Design the plate between a boom drive's gearbox and the saddle that carries it. It must let the fitter set the mesh of pinion and rack by at least 2 mm either way, then hold it.

Datum is the pinion's axis, with y up toward the rack.
- Gearbox: four M10 threads on a 130 mm circle, at 45 degrees to the axes, in a flat face.
- Saddle: four M10 threads at x = ±40, y = −120 and +150. The plate lies flat on it.
- The pinion's shaft is pushed through the plate after the gearbox is on, and its 44 mm collar turns inside the plate. The saddle has a 72 mm hole there.
- The gearbox covers y from −103 to +135, and the saddle's screws are worked from its side.

At its peak the drive pushes with 10 kN along the rack and 3.6 kN away from it. We build 40 a year, for a dusty welding shop.

Two bolt patterns and a sliding fit decide this plate. It is 12 mm S235, 130 × 308 mm, laser cut. The gearbox is screwed on first with countersunk M10 screws, because their heads must lie flush where the plate meets the saddle. The sinks are 5.7 mm deep where they meet the 11 mm holes, so 6.3 mm of straight hole remains under each head.

Four slots, 12 × 16 mm and upright, take the saddle's screws and give 3 mm of travel either way. They lie above and below the gearbox, where a key reaches them with everything in place. A 72 mm hole, the same as the saddle's, clears the pinion's 44 mm collar.

The plate holds by friction alone. Four M10 screws of class 8.8, at about 29 kN each and a friction of 0.15, hold 17 kN. Each needs a washer of 20 mm, 2 mm thick, under its head: a bare 16 mm head would bear on only 40 mm² round the slot, at about 725 MPa, and would sink into the S235 and lose its pull. With the washer it is 153 mm² and 190 MPa. The drive's peak is √(10² + 3.6²) = 10.6 kN. Loosening four screws is all it takes to reset the mesh.

The model, in CadQuery:

```python
"""Adjuster plate."""

import cadquery as cq

CLEAR = {4: 4.5, 5: 5.5, 6: 6.6, 8: 9, 10: 11, 12: 13.5, 16: 17.5}
SINK = 2.24  # ISO 10642: head over thread
GEAR_FACE_CIRCLE = 130
ADJUSTER_W, ADJUSTER_T, PINION_WAY = 130, 12, 72
ADJUSTER_SCREWS = [(x, z) for x in (-40, 40) for z in (-120, 150)]

plate = (
    cq.Workplane("XY")
    .box(ADJUSTER_W, 308, ADJUSTER_T, centered=(True, True, False))
    .translate((0, 15, 0))
    .edges("|Z")
    .fillet(8)
    .faces(">Z")
    .workplane(origin=(0, 0, 0))
    .circle(PINION_WAY / 2)
    .cutThruAll()
    .pushPoints(ADJUSTER_SCREWS)  # slots set the mesh
    .slot2D(16, 12, 90)
    .cutThruAll()
    .polarArray(GEAR_FACE_CIRCLE / 2, 45, 360, 4)
    .cskHole(CLEAR[10], SINK * 10, 90)
)

result = plate
```
